Inside a drone's foam pod, a 585 g battery of 74 by 86 mm needs a firm floor that keeps it from denting the foam, also at 3 g, when it presses with 17 N. With y aft from the nose and x from the centre plane, the foam seat is 76 mm wide and starts at y 131; it is hollow below within x ±29 from y 138 to 182, and within x ±26 from y 206. A strap 16 mm wide goes round floor and battery at y 194. The side hatch has a clip whose barb rises 1.2 mm from below at x 23 to 29, y 167 to 177, and needs an edge at x 29 to catch on. A shelf slides aft over the floor to its place 2 mm above the foam, where its front 11.5 mm still lies on the floor, and hooks a barb behind the floor's rear edge at y 229, x 12 to 22. We build 1,500 aircraft a year.

This part only has to be flat, tough and exact in outline, so it is routed from 2 mm polycarbonate sheet, which needs no mould. The thickness fills the step between the foam and the shelf.

It is 74 mm wide, the battery's own width, so the strap runs straight down past both. It reaches from y 134.5 to 229, where its straight rear edge is the catch for the shelf's barb.

Four windows lighten it. They stop at x ±29, no further out than the front hollow, so a strip 8 mm wide along each side rests on foam, except where the strap and the hatch's clip pass. The left front window runs from y 141 to 184, and its outer edge is also the catch for the hatch's clip. Bars 8 mm wide remain between the windows. All corners have a radius of 3 mm, which a router's cutter leaves easily and which keeps cracks from starting.

The model, in CadQuery:

```python
"""Battery tray."""

import cadquery as cq

PLATE_T = 2
TRAY_HALF = 37
TRAY_Y = (134.5, 229)


def panel(u0, u1, v0, v1, r):
    """A plate from u0 to u1 in x and v0 to v1 in y, with corners rounded to r."""
    return (
        cq.Workplane("XY")
        .box(u1 - u0, v1 - v0, PLATE_T, centered=False)
        .edges("|Z")
        .fillet(r)
        .translate((u0, v0, 0))
    )


PLATE_R = 3
WINDOWS = [(-29, -4, 141, 184), (4, 29, 141, 184), (-29, -4, 192, 221), (4, 29, 192, 221)]

result = panel(-TRAY_HALF, TRAY_HALF, *TRAY_Y, PLATE_R)
for window in WINDOWS:
    result = result.cut(panel(*window, PLATE_R))
```
